A robot's drive wheel rides on a sprung arm, and I need the bracket that hinges this arm under the steel floor plate. We build 300 a year.

Take the point on the plate's underside above the hinge as datum. The hinge axis runs across the robot, 17 mm below it, and its pin is 10 mm thick. The arm's bearing measures 38 mm over its thrust faces and must turn freely by 4.4 degrees each way. Around the pin the arm has a rounded eye of 12.5 mm radius.

The plate has three M5 threads: two 19 mm ahead of the datum and 10 mm to either side, one 19 mm behind it on the centre line. Side forces at the tyre load either end of the pin with up to 400 N in any direction. Expect floor dirt and mop water.

The pin must be held at both ends, so a U-shaped bracket suits. I cut it from 3.04 mm S235 and bend down two cheeks.

They stand 38.6 mm apart inside, which leaves 0.3 mm beside each thrust face. The web's thickness matters as well: 17 - 3.04 - 12.5 leaves about 1.5 mm between web and eye. A much thicker sheet would touch it.

At 400 N the pin presses its hole with 400 / (10 x 3.04) = 13 MPa, which is little. The cheeks are 52 mm long, enough for the screw pattern, and 28 mm deep, with 6 mm of metal below the pin.

Bending would spoil the holes' alignment, so both are reamed in line afterwards. They are plugged when the bracket is powder-coated.

CAD program (CadQuery, mm):

```python
"""Pivot fork. Hangs under the deck, whose underside is z = 0."""

import cadquery as cq

CLEAR = {3: 3.4, 4: 4.5, 5: 5.5, 6: 6.6, 8: 9}  # clearance holes
PLATE = 3.04
AXLE_Z = 53
CASTOR_H = 70
DECK_Z = CASTOR_H
BOSS_L = 36
BUSH_FLANGE = 1
FORK_W, FORK_L, FORK_H, FORK_SCREWS = BOSS_L + 2 * (BUSH_FLANGE + 0.3 + PLATE), 52, 28, [(-10, -19), (10, -19), (0, 19)]
PIN_D = 10


def bent_block(width, height, r):
    """A block standing on the fork's lower end, with its two long top edges rounded."""
    return (
        cq.Workplane("XY")
        .workplane(offset=-FORK_H)
        .rect(width, FORK_L)
        .extrude(height)
        .edges("|Y and >Z")
        .fillet(r)
    )


fork = (
    bent_block(FORK_W, FORK_H, 2 * PLATE)
    .cut(bent_block(FORK_W - 2 * PLATE, FORK_H - PLATE, PLATE))
    .edges("|X and <Z")
    .fillet(6)
)
screws = cq.Workplane("XY").pushPoints(FORK_SCREWS).circle(CLEAR[5] / 2).extrude(-PLATE)
pin = cq.Workplane("YZ", origin=(0, 0, AXLE_Z - DECK_Z)).circle(PIN_D / 2).extrude(FORK_W, both=True)

result = fork.cut(screws).cut(pin)
```
